A solid state relay inside a steamer's control bay loses 18 W, and its base may not pass 80 °C in kitchen air of 40 °C. Design the part that gets rid of that heat outside, on the rear wall.

Measure from the relay's centre. The 1 mm steel wall has a window 47 mm wide and 62 mm high, through which the relay's 45 x 60 mm metal base lies on your part. The relay's two M4 screws are 47.6 mm apart on the vertical centre line. Two more M4 screws, through the wall from inside, sit on the same line 76 mm apart.

Other fittings limit you to 50 mm left, 70 mm right, 44 mm up and 45 mm down, and to 35 mm behind the wall. There is no fan. Grease settles there and is wiped off. 1,500 a year.

The allowance is (80 - 40) / 18 = 2.2 K/W with still air, so the part needs area, good conduction and upright channels. I saw it from a finned 6063-T6 profile, 84 mm wide, 86 mm high and 30 mm deep, with the fins vertical.

Ten fins, 2 mm thick, leave gaps of 7.1 mm, wide enough for rising air and for a brush. The surface in the air is about 0.051 m². At some 9 W/m²K that gives about 2.2 K/W, right at the limit. The steel wall has to take some of the heat, and the relay needs thermal paste; this must be tested. Black anodising helps it radiate.

The base is 6 mm thick. It spreads the heat beyond the relay's footprint and gives the M4 threads 6 mm of depth. All four holes go right through. With an even number of fins, the centre line falls in a gap, so drill and screws meet no fin.

The part in CadQuery (millimetres):

```python
"""Heat sink."""

import cadquery as cq

RELAY_PITCH = 47.6
SINK, SINK_BASE, FIN, FINS, SINK_PITCH = (84, 30, 86), 6, 2, 10, 76  # 2.2 K/W for the relay's 18 W

SINK_HOLES = [s * pitch / 2 for pitch in (RELAY_PITCH, SINK_PITCH) for s in (-1, 1)]

sink = (
    cq.Workplane("XZ")
    .rect(SINK[0], SINK[2])
    .extrude(-SINK_BASE)
    .rarray((SINK[0] - FIN) / (FINS - 1), 1, FINS, 1)
    .rect(FIN, SINK[2])
    .extrude(-SINK[1])
    .pushPoints([(0, z) for z in SINK_HOLES])
    .hole(4, SINK_BASE)
)

result = sink
```
